Customers of a rental robot bolt their own tools to this piece and change them often. Design it for 400 robots a year.

Front: ISO 9409-1-50-4-M6. That means a 63 mm h8 pilot, a 31.5 mm H7 recess, four M6 threads on a 50 mm circle, and a 6 mm H7 pin hole on the same circle, midway between two threads.

Rear: the gear's output face, 18 mm behind the tool face. It has a 20 mm centring bore and eight M5 threads, 12 mm deep, also on a 50 mm circle. The first is 22.5° from the pin.

A gauge feeler, 6 mm in diameter, must find the joint's zero on the rim, opposite the pin and 9 mm behind the tool face.

Peak torque is 73 N m. The tool weighs up to 15 kg, 120 mm ahead. Nothing may stand proud of the tool face except the pin, a 6 × 16 mm dowel that is pressed in 8 mm deep.

Threads that strangers use every week should be steel, so I turn this from 42CrMo4 bar and blacken it. Aluminium would save weight, but its M6 threads would be the first thing to strip.

Both bolt patterns lie on the same 50 mm circle. The gear's screws therefore stand between the tool's threads, 22.5° or 9.75 mm apart. Their counterbores are 10 mm wide, which leaves 1.75 mm of metal to an M6 thread. At 6 mm deep they sink the 5 mm heads below the tool face.

Eight M5 screws at about 10 kN each hold 8 × 10 kN × 0.15 × 0.025 m = 300 N m by friction, four times the peak torque.

The M6 threads are 11 mm deep and end blind inside the 18 mm, so dirt from tool changes can't reach the gear. A 3 mm spigot centres the flange in the gear. The zero mark is a shallow drilled cone in the rim, where the feeler finds one lowest point.

CAD program (build123d, mm):

```python
"""Tool flange. Z = 0 is the face that seats on the gear, the tool face is at Z = 18, and the pin hole lies toward +X."""

import math
from typing import NamedTuple
from build123d import *

X, Y, Z = Vector(1, 0, 0), Vector(0, 1, 0), Vector(0, 0, 1)
PITCH = {3: 0.5, 4: 0.7, 5: 0.8, 6: 1, 8: 1.25, 10: 1.5, 12: 1.75, 16: 2, 20: 2.5}
CLEARANCE = {3: 3.4, 4: 4.5, 5: 5.5, 6: 6.6, 8: 9, 10: 11, 16: 18, 20: 22}
HEAD = {3: 5.5, 4: 7, 5: 8.5, 6: 10, 8: 13, 10: 16, 12: 18}


class Holes(NamedTuple):
    """Like holes. way points out of the face; kind is drill, ream or tap; sink is a counterbore (d, depth)."""
    points: list
    way: Vector
    kind: str
    d: float
    depth: float
    through: bool = False
    sink: tuple = ()
    pitch: float = 0


class Seat(NamedTuple):
    """A machined round face or bore: the middle of its floor, its diameter, how high it is cut and the cast opening in it.
    mouth: the depth of a bore that fits something, at which it has its lead-in."""
    at: tuple
    way: Vector
    d: float
    height: float
    opening: float = 0
    mouth: float = 0


class Wave(NamedTuple):
    flange: float
    flange_height: float
    body: float
    spline: float
    output: float
    length: float
    bolt: int
    circle: float
    output_circle: float
    output_bolts: int
    output_bolt: int
    hollow: bool


def polar(r, angle):
    return r * math.cos(math.radians(angle)), r * math.sin(math.radians(angle))


def bolt_circle(centre, way, d, count, first=0):
    u, v = (X, Y) if way.Z else (Y, Z) if way.X else (X, Z)
    return [Vector(centre) + u * a + v * b for a, b in (polar(d / 2, first + 360 * k / count) for k in range(count))]


def cleared(points, way, screw, depth, sunk=0):
    """Clearance holes for a screw size, counterbored for a cap head if sunk."""
    return Holes(points, way, "drill", CLEARANCE[screw], depth, True, (math.ceil(HEAD[screw] + 1), sunk) if sunk else ())


def notch(at, way):
    """The cone whose lowest point the feeler finds."""
    return Holes([at], way, "drill", FEELER, 1)


FLANGE_X = 140
LEAD_IN = 0.5
FEELER = 6
A5_GEAR = Wave(93, 10, 72, 51, 52, 36, 5, 82, 32, 8, 6, False)
A6_GEAR = A5_GEAR._replace(flange=88, output=60, bolt=4, circle=80, output_circle=50, output_bolt=5)
NOSE_X = 96
A6_X = NOSE_X - A6_GEAR.flange_height
FLANGE_THICK = FLANGE_X - A6_X - A6_GEAR.length
TOOL_FLANGE = [(0, -3), (9.99, -3, LEAD_IN), (9.99, 0), (31.49, 0, LEAD_IN), (31.49, FLANGE_THICK, LEAD_IN), (15.75, FLANGE_THICK, LEAD_IN), (15.75, FLANGE_THICK - 6), (0, FLANGE_THICK - 6)]
FLANGE_SCREWS = cleared(bolt_circle((0, 0, FLANGE_THICK), Z, A6_GEAR.output_circle, 8, 22.5), Z, 5, FLANGE_THICK, 6)
FLANGE_HOLES = [FLANGE_SCREWS, Holes(bolt_circle((0, 0, FLANGE_THICK), Z, 50, 4, 45), Z, "tap", 6, 11), Holes([(25, 0, FLANGE_THICK)], Z, "ream", 6, 8)]
A6_NOTCH = notch((-31.5, 0, FLANGE_THICK / 2), -X)


def cornered(points):
    """The edges of a closed outline, each as two or three points. A third number on a point is a chamfer, or a radius if negative."""
    corners = []
    for k, point in enumerate(points):
        p = Vector(*point[:2])
        size = point[2] if len(point) > 2 else 0
        a, b = ((Vector(*points[j % len(points)][:2]) - p).normalized() for j in (k - 1, k + 1))
        if size < 0:
            half = math.radians(a.get_angle(b)) / 2
            corners.append([p - a * size / math.tan(half), p - (a + b).normalized() * size * (1 / math.sin(half) - 1), p - b * size / math.tan(half)])
        else:
            corners.append([p + a * size, p + b * size] if size else [p])
    return [edge for c, after in zip(corners, corners[1:] + corners[:1]) for edge in (c, [c[-1], after[0]]) if len(edge) > 1]


def wire_of(edges):
    return Wire([Edge.make_line(*e) if len(e) == 2 else Edge.make_three_point_arc(*e) for e in edges])


def profile(points, plane=Plane.XZ):
    return plane * Face(wire_of(cornered(points)))


def facing(at, way, x=None):
    """A place whose Z points along way."""
    return Location(Plane(at, x_dir=x, z_dir=way))


def turned(points, at=(0, 0, 0), way=Z):
    return facing(at, way) * Solid.revolve(profile(points), 360, Axis.Z)


def core_size(holes):
    """Diameter and depth of what is drilled ahead of a tap or reamer."""
    if holes.kind == "tap":
        pitch = holes.pitch or PITCH[holes.d]
        return round(holes.d - pitch + 0.001, 1), holes.depth + 2 * pitch
    return (round(holes.d - (0.2 if holes.d < 13 else 0.5), 1), holes.depth + 1) if holes.kind == "ream" else (holes.d, holes.depth)


def cutters(features):
    """The rooms that seats and holes take."""
    rooms = []
    for f in features:
        r = f.d / 2
        if isinstance(f, Seat):
            wall = [(r, f.mouth - LEAD_IN), (r + LEAD_IN, f.mouth), (r + LEAD_IN, f.height + 0.1)] if f.mouth else [(r, f.height + 0.1)]
            rooms.append(turned([(0, 0), (r, 0), *wall, (0, f.height + 0.1)], f.at, f.way))
            continue
        core, deep = core_size(f)
        mouth = [(0, 1), (f.sink[0] / 2, 1), (f.sink[0] / 2, -f.sink[1]), (r, -f.sink[1])] if f.sink else [(0, 1), (r, 1)]
        ahead = {"tap": [(core / 2, -f.depth), (core / 2, -deep)], "ream": [((r + core / 2) / 2, -deep)]}.get(f.kind, [])
        end = [(0, -f.depth)] if f.through or f.kind == "bore" else [*ahead, (0, -deep - 0.3 * core)]
        rooms += [turned([*mouth, (r, -f.depth), *end], p, f.way) for p in f.points]
    return rooms


def groove(root, start, width):
    return profile([(root / 2, start), (root / 2 + 3, start), (root / 2 + 3, start + width), (root / 2, start + width)])


shape = TOOL_FLANGE
features = [*FLANGE_HOLES, A6_NOTCH]
ring_groove = None

with BuildPart() as piece:
    revolve(profile(shape), Axis.Z)
    if ring_groove:
        revolve(groove(*ring_groove), Axis.Z, mode=Mode.SUBTRACT)
    if features:
        add(cutters(features), mode=Mode.SUBTRACT)

result = piece.part
```
